- A fixed axle on which a plastic double gear runs free, between two side plates.
- Datum: inner face of the motor side plate. The other inner face is at 83 mm; both plates are 1.5 mm thick with 4.2 mm holes.
- The gear has a 6.1 mm bore and occupies 12.0 to 47.5 mm. The axle must keep it there with little end play.
- A pulley flange on a parallel shaft ends 11 mm from the datum, and its rim comes within 5.0 mm of the axle's centre line.
- Beyond the gear, rotating rollers come within 7 mm of the centre line.
- Worst load: 90 N across the axle at 40 mm, and 32 N at 14 mm.
- Greased, indoors. 2,000 a year.

Two clips locate the gear, so the axle can stay a plain 6 mm bright bar with an M4 stud at each end. The shoulders seat on the plates 83 mm apart.

The grooves are 0.8 mm wide and start at 11.0 and 47.8 mm, which leaves 0.2 and 0.3 mm between their edges and the gear. They differ on purpose. The outer clip must pass the pulley flange, so it is a size 4, about 9 mm across, which just clears the rim. The other groove is near mid-span, where bending is high. There 90 N gives about 1.5 N m; a size 5 clip needs a root of only 5 mm, and the stress is 1,510 / 12.3 = 123 MPa. A 4 mm root would nearly double that.

Free-cutting steel turns cleanly at these narrow grooves. Zinc plating protects it.

The model, in CadQuery:

```python
"""Gear axle."""

import cadquery as cq

PITCH = {3: 0.5, 4: 0.7, 5: 0.8, 6: 1.0, 7: 0.75, 8: 1.0}
CLIP_GROOVE = 4
GROOVE_W = 0.8
CLUSTER_GROOVE = 5
END_PLAY = 0.2
PLATE_T = 1.5
PLATE_OUT = 43
PLATE_IN = PLATE_OUT - PLATE_T
SHAFT_D = 6
AXLE_END = 6.5
CLUSTER_Y = 29.5
CLUSTER_LONG = 35.5


def rod(diameter, span, thread, first, second, grooves=()):
    """A spacer rod from z = 0 to its span, with a stud at each end."""
    root = round(thread / 2 - 0.7 * PITCH[thread], 1)
    studs = (
        cq.Workplane("XY", origin=(0, 0, -first))
        .circle(thread / 2)
        .extrude(first + span + second)
        .edges("%CIRCLE")
        .chamfer(thread / 2 - root)
    )
    body = cq.Workplane("XY").circle(diameter / 2).extrude(span).union(studs)
    for start, groove_root in grooves:
        ring = (
            cq.Workplane("XY", origin=(0, 0, start))
            .circle(diameter / 2 + 1)
            .circle(groove_root / 2)
            .extrude(GROOVE_W)
        )
        body = body.cut(ring)
    return body


AXLE_GROOVES = (PLATE_IN - CLUSTER_Y - END_PLAY - GROOVE_W, PLATE_IN - CLUSTER_Y + CLUSTER_LONG + 1.5 * END_PLAY)

axle = rod(SHAFT_D, 2 * PLATE_IN, 4, AXLE_END, AXLE_END, zip(AXLE_GROOVES, (CLIP_GROOVE, CLUSTER_GROOVE)))

result = axle
```
